A robot's base joint is driven through this toothed pulley, which turns a gear unit's hollow input shaft at up to 4,000 rpm with up to 2.4 N m. The shaft ends in a flat face 42 mm across with a 29 mm bore and six M3 threads on a 35.5 mm circle; this 42 mm end is 5.6 mm long, and the unit's fixed case starts 6 mm behind the face. Measured outwards from that face, a 9 mm wide HTD 5M belt has its middle at 6 mm, and a 27 mm cable tube comes through the bore and ends at 16 mm. The belt is endless, comes from a flanged 24-tooth pulley, is slipped on from the free end and must be slowed 1.25 to 1; 800 are built a year, and the room is dry.

Slowing 24 teeth by 1.25 takes 30, which makes the pulley 46.6 mm across. The belt pulls with 2.4 / 0.0239 = 100 N, so 6061 aluminium is strong enough, and it adds little inertia at 4,000 rpm.

A key has no place on a thin hollow shaft, so six M3 screws pass through the body. Their 3.4 mm holes lie under teeth, and leave 1.5 mm to the bore and 2.1 mm to the nearest grooves. A 4 mm collar fits over the shaft's 42 mm end: it centres the pulley and, at 50.6 mm across, keeps the belt from wandering that way. The other end has no flange, so the belt slides on.

The toothed face is 11.5 mm long. With 3 mm screw heads it ends at 14.5 mm, short of the tube's end. The blank is turned, the grooves and holes are milled from the outer face, and anodising hardens the teeth.

CAD program (CadQuery, mm):

```python
"""J1 pulley, for the base joint. The shaft's end face lies on z = 0, and outwards from it is -z."""

import math
import cadquery as cq

LEAD_IN = 0.5
CLEARANCE_HOLE = {3: 3.4, 4: 4.5, 5: 5.5, 6: 6.6, 8: 9, 10: 11}


class Reducer:
    """A closed strain wave unit. It seats on z = 0 and its output looks along +z."""

    def __init__(self, shaft, end):
        self.shaft = shaft  # diameter, end z, bore
        self.end = end  # input end that takes a bolted pulley: diameter, length, bolt circle, holes


J1_REDUCER = Reducer((35, -33.5, 29), (42, 5.6, 35.5, 6))


class Belt:
    """An HTD belt stage; the counts are teeth."""

    def __init__(self, pitch, driven):
        self.pitch = pitch
        self.driven = driven

    def radius(self, teeth):
        return teeth * self.pitch / math.tau


J1_BELT = Belt(5, 30)
HTD, HTD_FLANK = {5: (0.57, 1.17, 1.56, 2.16, 0.48), 3: (0.38, 0.8, 0.91, 1.28, 0.3)}, 7
PULLEY_RIM = 2
PULLEY_COLLAR = 4
J1_PULLEY_FACE = 11.5


def tip_radius(belt, teeth):
    return belt.radius(teeth) - HTD[belt.pitch][0]


def groove_side(belt, teeth):
    """One side of a groove that lies on x: its floor, both ends of its flank, the middle of its tip radius, and the start of the land."""
    (_, _, root, depth, corner), tip = HTD[belt.pitch], tip_radius(belt, teeth)
    flank = math.radians(HTD_FLANK)
    along = cq.Vector(math.cos(flank), math.sin(flank))
    across = cq.Vector(-math.sin(flank), math.cos(flank))
    low = cq.Vector(tip - depth + root, 0)
    beside = low + across * (root + corner)
    high = beside + along * (math.sqrt((tip - corner) ** 2 - beside.dot(across) ** 2) - beside.dot(along))
    outward = high.normalized()
    return (low - cq.Vector(root, 0), low + across * root, high - across * corner,
            high + (outward - across).normalized() * corner, outward * tip)


def toothed(belt, teeth, z0, z1):
    floor, foot, top, bend, land = groove_side(belt, teeth)
    pitch = 360 / teeth

    def at(point, angle, side=1):
        a, x, y = math.radians(angle), point.x, side * point.y
        return x * math.cos(a) - y * math.sin(a), x * math.sin(a) + y * math.cos(a)

    profile = cq.Workplane("XY", origin=(0, 0, z0)).moveTo(*at(land, 0, -1))
    for k in range(teeth):
        angle = k * pitch
        profile = (
            profile
            .threePointArc(at(bend, angle, -1), at(top, angle, -1))
            .lineTo(*at(foot, angle, -1))
            .threePointArc(at(floor, angle), at(foot, angle))
            .lineTo(*at(top, angle))
            .threePointArc(at(bend, angle), at(land, angle))
            .threePointArc(at(cq.Vector(land.Length, 0), angle + pitch / 2), at(land, angle + pitch, -1))
        )
    return profile.close().extrude(z1 - z0)


tip, pilot, bore = tip_radius(J1_BELT, J1_BELT.driven), J1_REDUCER.end[0] / 2, J1_REDUCER.shaft[2]
bolt_circle, holes = J1_REDUCER.end[2:]

# its collar is the pilot, and guides the belt
collar = (
    cq.Workplane("XY")
    .circle(tip + PULLEY_RIM)
    .circle(pilot)
    .extrude(PULLEY_COLLAR)
    .faces(">Z").edges(cq.selectors.RadiusNthSelector(0)).chamfer(LEAD_IN)
    .faces(">Z").edges(cq.selectors.RadiusNthSelector(1)).chamfer(0.3)
)

pulley = (
    toothed(J1_BELT, J1_BELT.driven, -J1_PULLEY_FACE, 0)
    .faces("<Z").workplane(origin=(0, 0, -J1_PULLEY_FACE))
    .hole(bore)
    .edges(cq.selectors.NearestToPointSelector((0, 0, -J1_PULLEY_FACE))).chamfer(0.3)
    .union(collar)
    .faces("<Z").workplane(origin=(0, 0, -J1_PULLEY_FACE))
    .polarArray(bolt_circle / 2, 180 / holes, 360, holes)
    .hole(CLEARANCE_HOLE[3])
)

result = pulley
```
